The middle finger of our robot hand starts with this piece: the lower half of its first segment, which turns on the palm. One off, used indoors.

Taking the knuckle's axis as zero, the palm offers a tongue 9.4 mm thick, bored 3.2 mm for an M3 screw. Its end lies 6 mm above the axis, round in front and square at the back. The palm's shoulder is 8.1 mm below the axis, and its front face 9.1 mm before it. The finger must fold 90° over that edge. Neighbouring fingers leave 15 mm either side of the centreline.

The upper half joins on a flat face 24.5 mm up, an oval 18.8 × 18.4 mm, its palm side cut flat by 0.7 mm, with two 2 mm pins at 5.6 mm each side. There the 0.8 mm closing line lies 3.5 mm before the centre, and the opening line 4.7 mm behind. At the tongue they run over a drum of 4.8 mm radius, in a groove 3.4 mm wide.

The finger carries 320 g, 56 mm up. The closing line pulls 49 N, 91 N at stall. The pivot screw must not work loose.

The tongue sets the slot at 10.0 mm, 0.3 mm clear on each side, with its floor 6.3 mm above the axis. The tongue's square corner meets that floor when the finger is pushed back.

At 19 mm wide, the fork keeps cheeks of 4.5 mm, or 3.8 mm inside the spot faces. The screw forms its thread in 2.5 mm pilots. At stall each cheek bears 45 N on 3 × 3.8 mm, about 4 MPa. Both sides are spot-faced, so an M3 × 22 screw stands out 4.4 mm and takes two thin nuts, locked against each other.

To fold over the palm, the cheeks are rounded to 7.8 mm and cut flat on the palm side up to 9.0 mm, then blend out gently where the palm's front face ends at 9.1 mm. The closing line's hole flares there with a 2.4 mm radius.

PETG suits a single printed piece. It stands on the joint face with the cheeks up, so the slot needs no support, and the pivot and pin holes are drilled afterwards.

The model, in build123d:

```python
"""Middle knuckle fork."""

from collections import namedtuple
from functools import cache
from math import radians, tan
from build123d import *

GAP = 0.3  # clearance of printed faces
GLUE = 0.1  # bond line round dowels
LEAD_IN = 0.3  # chamfer at the mouths of bores
FAR = 30  # reach of a cut that runs out of the piece
LINE_D = 0.8  # tendon: smooth coated polyethylene braid, 90 kg fishing line, which stretches 0.3 % at the rated pull
FLARE_R, FLARE_L = 3 * LINE_D, 3.4  # radius and length of a bell mouth, wherever a line turns as it leaves a hole
LOW = (Align.CENTER, Align.CENTER, Align.MIN)
HIGH = (Align.CENTER, Align.CENTER, Align.MAX)
FORK_PILOT = 2.5
TONGUE_BORE = 3.2
PASSAGE = 1.8  # room round the drum in a tongue
LINE_HOLE_D = 2
LINE_SHIFT = 0.6  # the opening hole lies so far outside a drum's radius, the closing hole so far inside, under a thick lip
THROAT, KNUCKLE_THROAT = 2.3, 3.2  # a bell mouth begins so far behind a groove's end, and behind a knuckle fork's floor
CHEEK_BLEND = 6  # between the flat on a fork's palm side and its ramp
DOWEL_D, DOWEL_L = 2, 6  # two in each glued seam
SEAM_BEVEL = 0.3  # on each glue face, which lies on the printer's bed
DOWEL_SPREAD = 0.3  # of the width, each side
SPOT_D = 6.6
SPOT_DEPTH = 0.7
PAD_L, PAD_DEPTH = 13, 0.7  # flat on the palm side of a first segment
MITRE = 45  # of a fork's floor; in the joints further up the finger, the tongue's mitre makes up the rest of the bend, and the two meet as the stop
Hinge = namedtuple("Hinge", "at cheek hub drum tongue screw side nut", defaults=[False])
Digit = namedtuple("Digit", "name x z lean skin hinges seams tip groove bend")
INDEX = Digit("Index", 42.2, 101.3, 5,
              [(-8, 17.2, 16.6), (0, 17.8, 17), (11, 18.2, 17.6), (23.5, 17.7, 17.4), (39, 16.9, 16.4), (52.5, 15.7, 15.4), (65, 15.3, 14.8), (80, 15, 14.6)],
              [Hinge(0, 7.4, 5.7, 4.5, 8.8, 18, 1), Hinge(39, 7, 4.4, 3.4, 8.8, 18, 1), Hinge(65, 6.3, 4.4, 3, 7.2, 16, 1)],
              [23, 52, 79.5], 99, 3, 90)
MIDDLE = Digit("Middle", 13.2, 105, -0.5,
               [(-9, 18.2, 17.4), (0, 19, 17.8), (11, 19.4, 18.6), (25, 18.8, 18.4), (42, 17.6, 17.2), (56.5, 16.5, 16.2), (69, 16.1, 15.6), (85, 15.8, 15.4)],
               [Hinge(0, 7.8, 6, 4.8, 9.4, 22, -1, True), Hinge(42, 7.4, 4.5, 3.6, 9.2, 18, 1), Hinge(69, 7, 4.5, 3, 7.6, 20, -1, True)],
               [24.5, 56, 84.5], 105, 3.4, 90)
RING = Digit("Ring", -18.6, 95.2, -3.7,
             [(-8, 16, 15.6), (0, 16.6, 16), (10, 17.1, 16.6), (22.5, 17, 16.6), (37, 15.9, 15.4), (50, 14.7, 14.4), (61, 14.4, 14), (76, 13.6, 13.2)],
             [Hinge(0, 6.8, 5.4, 4.2, 8.2, 16, -1), Hinge(37, 6.4, 4.2, 3.4, 7.8, 16, 1), Hinge(61, 6, 4.1, 3, 6.8, 16, -1)],
             [22.5, 50, 76], 91, 3, 90)
LITTLE = Digit("Little", -43.7, 82.6, -14,
               [(-7, 14.8, 14.2), (0, 15.2, 14.6), (9, 15.6, 15.2), (19, 15.5, 15.2), (34, 14.4, 14), (45, 13.5, 13.2), (57, 13.2, 12.8), (69.5, 12.5, 12.2)],
               [Hinge(0, 5.8, 4.8, 3.8, 7.2, 16, -1), Hinge(34, 6, 4.1, 3.3, 7.2, 16, 1), Hinge(57, 5.4, 3.8, 3, 6.2, 14, -1)],
               [19, 45, 69.5], 84.5, 2.8, 90)
THUMB = Digit("Thumb", 70.4, 47.2, 52.5,
              [(-8, 22.4, 17.2), (0, 23, 17.8), (7, 23.4, 20), (14, 23.8, 21.4), (22, 21.8, 20.6), (30, 20.8, 19.8), (38, 20.8, 19.6), (46, 20.8, 19.6), (54, 20.4, 19.4)],
              [Hinge(0, 6.5, 5.1, 3.4, 10.6, 25, -1, True), Hinge(38, 8, 6.7, 2.8, 10.6, 20, -1)],
              [14, 54], 74, 5, 75)
FINGERS = [INDEX, MIDDLE, RING, LITTLE]
DIGITS = [LITTLE, RING, MIDDLE, INDEX, THUMB]  # in the order of their lines at the wrist


def spot(frame, x, y, z):
    """A point given in a frame."""
    return (frame * Pos(x, y, z)).position


def aim(frame, x, y, z):
    """A direction given in a frame."""
    return (spot(frame, x, y, z) - frame.position).normalized()


def girth(digit, z):
    """Width and depth of a digit at z."""
    a, b = next((a, b) for a, b in zip(digit.skin, digit.skin[1:]) if z <= b[0])
    t = (z - a[0]) / (b[0] - a[0])
    return a[1] + t * (b[1] - a[1]), a[2] + t * (b[2] - a[2])


def groove_length(digit, hinge):
    """From a pivot back to where the groove in its tongue ends."""
    if hinge.at:
        return max(hinge.hub + GAP, hinge.drum + PASSAGE) - GAP
    return hinge.cheek + GAP + (2 if digit in (INDEX, MIDDLE) else -1.5 if digit is THUMB else -0.2)


def throats(digit, hinge):
    """How far below and above a pivot the closing line's two bell mouths begin."""
    tongue = groove_length(digit, hinge) + THROAT
    return tongue, tongue if hinge.at else hinge.hub + GAP + KNUCKLE_THROAT


def hole_depth(hinge, side):
    """How far before (-1) or behind (1) a pivot the middle of a line's hole lies."""
    return hinge.drum + side * LINE_SHIFT


def line_spot(digit, side, z):
    """The middle of a line's hole at z: it runs straight from each hinge to the next."""
    for a, b in zip(digit.hinges, digit.hinges[1:]):
        if z < b.at:
            start, end = a.at + throats(digit, a)[1], b.at - throats(digit, b)[0]
            return Vector(0, side * (hole_depth(a, side) + (b.drum - a.drum) * (z - start) / (end - start)), z)
    return Vector(0, side * hole_depth(digit.hinges[-1], side), z)


def mitre(digit, front):
    """The point of a tongue's mitre that lies so far before the pivot."""
    return -front, front * tan(radians(digit.bend - MITRE)) - GAP / 2


def side_plane(frame, at=0, way=1):
    """Square to a pivot: x toward the back, y along the digit toward the piece that is being cut."""
    return Plane(origin=spot(frame, 0, 0, at), x_dir=(0, 1, 0), z_dir=aim(frame, way, 0, 0))


def round_bore(d, length):
    """A bore along z about the origin, with a lead-in at both mouths."""
    r, h = d / 2, length / 2
    with BuildPart() as bore:
        with BuildSketch(Plane.XZ):
            Polygon((0, -h - 1), (r + LEAD_IN + 1, -h - 1), (r, LEAD_IN - h), (r, h - LEAD_IN), (r + LEAD_IN + 1, h + 1), (0, h + 1), align=None)
        revolve(axis=Axis.Z)
    return bore.part


def bell_mouth(d, turn=90, width=FAR, land=0):
    """The flared end of a line's hole, along z from its throat at the origin; in a hinge it is only as wide as the groove. land: a flat round it."""
    with BuildPart() as bell:
        with BuildSketch(Plane.XZ):
            with BuildLine():
                flare = CenterArc((d / 2 + FLARE_R, 0), FLARE_R, 180, -turn)
                rim = flare @ 1 + (land, 0)
                if land:
                    Line(flare @ 1, rim)
                Polyline(rim, (rim.X, FLARE_L + land), (0, FLARE_L + land), (0, 0), flare @ 0)
            make_face()
        revolve(axis=Axis.Z)
        Box(width, FAR, FAR, mode=Mode.INTERSECT)
    return bell.part


@cache
def skin(name):
    """The outside of a digit from its knuckle to the cap."""
    digit = next(d for d in DIGITS if d.name == name)
    with BuildPart() as limb:
        for z, width, depth in digit.skin:
            with BuildSketch(Plane.XY.offset(z)):
                Ellipse(width / 2, depth / 2)
        loft()
    return limb.part


def fork_cuts(digit, hinge, way):
    """Rounds the cheeks, opens the slot, and bores and spot-faces for the screw."""
    r, floor = hinge.cheek, hinge.hub + GAP
    width, depth = girth(digit, hinge.at)
    flat = depth / 2 + 1.5
    plane = side_plane(Pos(), hinge.at, way)
    with BuildPart() as cheeks:
        with BuildSketch(plane) as outline:
            with BuildLine():
                RadiusArc((0, -r), (-r, 0), r)
                Polyline((-r, 0), (-r, flat), (-r - 4, flat + 8), (-FAR, flat + 8), (-FAR, -FAR), (FAR, -FAR), (FAR, -r), (0, -r))
            make_face()
            fillet(outline.vertices().sort_by_distance((-r, flat))[0], CHEEK_BLEND)
        extrude(amount=FAR, both=True)
    with BuildPart() as slot:
        with BuildSketch(plane):
            rise = floor + 8 * tan(radians(MITRE))
            Polygon((FAR, -FAR), (FAR, floor), (-hinge.hub, floor), (-hinge.hub - 8, rise), (-FAR, rise), (-FAR, -FAR), align=None)
        extrude(amount=hinge.tongue / 2 + GAP, both=True)
        with BuildSketch(Plane.XZ):  # lead-in for the tongue
            mouth, tip = hinge.tongue / 2 + GAP, hinge.at - way * r
            Polygon((-mouth - 1.5, tip - way), (mouth + 1.5, tip - way), (mouth - 0.5, tip + way), (0.5 - mouth, tip + way), align=None)
        extrude(amount=FAR / 2, both=True)
    with BuildPart() as screw_seat:
        with Locations(side_plane(Pos(), hinge.at, hinge.side)):
            Cylinder(FORK_PILOT / 2, 2 * FAR)
            with Locations((0, 0, SPOT_DEPTH - width / 2)):
                Cylinder(SPOT_D / 2, FAR, align=HIGH)
            if hinge.nut:
                with Locations((0, 0, width / 2 - SPOT_DEPTH)):
                    Cylinder(SPOT_D / 2, FAR, align=LOW)
    return [cheeks.part, slot.part, screw_seat.part]


def groove_cut(digit, hinge, plane):
    """The groove in a tongue: open on the palm side and at the tip, with a drum left standing round the pivot."""
    behind, length = hinge.drum + PASSAGE, groove_length(digit, hinge)
    with BuildPart() as groove:
        with BuildSketch(plane):
            Polygon((behind, -FAR), (behind, length), (-FAR, length), (-FAR, -FAR), align=None)
            Circle(hinge.drum, mode=Mode.SUBTRACT)
        extrude(amount=digit.groove / 2, both=True)
    return groove.part


def tongue_cuts(digit, hinge):
    """Leaves a tongue with a round nose, a mitred palm side and a square back that stops on the fork's floor."""
    r, plane = hinge.hub, side_plane(Pos(), hinge.at)
    with BuildPart() as nose:
        with BuildSketch(plane):
            with BuildLine():
                RadiusArc((0, -r), (-r, 0), r)
                Polyline((-r, 0), mitre(digit, r), mitre(digit, FAR), (-FAR, -FAR), (FAR, -FAR), (FAR, -r), (0, -r))
            make_face()
        extrude(amount=FAR, both=True)
    with BuildPart() as flanks:
        with Locations((0, 0, hinge.at + hinge.cheek + GAP)):
            Box(FAR, FAR, FAR, align=HIGH)
            Box(hinge.tongue, FAR, FAR, align=HIGH, mode=Mode.SUBTRACT)
    return [nose.part, flanks.part, groove_cut(digit, hinge, plane), plane * round_bore(TONGUE_BORE, hinge.tongue)]


def dowel_spots(digit, seam):
    return [(side * round(DOWEL_SPREAD * girth(digit, seam)[0], 1), 0, seam) for side in (-1, 1)]


def dowel_holes(digit, seam):
    with BuildPart() as holes:
        with Locations(*dowel_spots(digit, seam)):
            Cylinder(DOWEL_D / 2 + GLUE, DOWEL_L + 2 * GLUE)
            Cone(DOWEL_D / 2 + GLUE + LEAD_IN, DOWEL_D / 2, LEAD_IN + GLUE, align=LOW)
            Cone(DOWEL_D / 2, DOWEL_D / 2 + GLUE + LEAD_IN, LEAD_IN + GLUE, align=HIGH)
    return holes.part


def half_segment(digit, seam, hinge, kind):
    """One printed half of a segment, from a glued seam to a fork or a tongue."""
    way = 1 if seam > hinge.at else -1
    with BuildPart() as half:
        add(skin(digit.name))
        with Locations((0, 0, seam)):
            Box(FAR, FAR, abs(seam - hinge.at) + hinge.cheek + 2, align=HIGH if way > 0 else LOW, mode=Mode.INTERSECT)
        chamfer(half.faces().sort_by(Axis.Z)[-1 if way > 0 else 0].edges(), SEAM_BEVEL)
        for cut in fork_cuts(digit, hinge, way) if kind == "fork" else tongue_cuts(digit, hinge):
            add(cut, mode=Mode.SUBTRACT)
        for side, mouth in ((-1, throats(digit, hinge)[way > 0]), (1, hinge.drum + 0.2)):  # the opening line runs straight from drum to drum
            start, end = (line_spot(digit, side, z) for z in (hinge.at + way * mouth, seam + way))
            with Locations(Plane(origin=start, x_dir=(1, 0, 0), z_dir=start - end)):
                Cylinder(LINE_HOLE_D / 2, (end - start).length, align=HIGH, mode=Mode.SUBTRACT)
                if side < 0:
                    add(bell_mouth(LINE_HOLE_D, width=digit.groove), mode=Mode.SUBTRACT)
        add(dowel_holes(digit, seam), mode=Mode.SUBTRACT)
        if digit in FINGERS and seam == digit.seams[0]:
            pad = PAD_DEPTH - girth(digit, seam)[1] / 2
            with BuildSketch(side_plane(Pos(), seam + 1 - PAD_L / 6)):
                Polygon((pad, -PAD_L / 2), (pad, PAD_L / 2), (pad - 2, PAD_L / 2 + 2), (pad - 2, -PAD_L / 2 - 2), align=None)
            extrude(amount=FAR, both=True, mode=Mode.SUBTRACT)
    return half.part


digit = MIDDLE

result = half_segment(digit, digit.seams[0], digit.hinges[0], "fork")
```
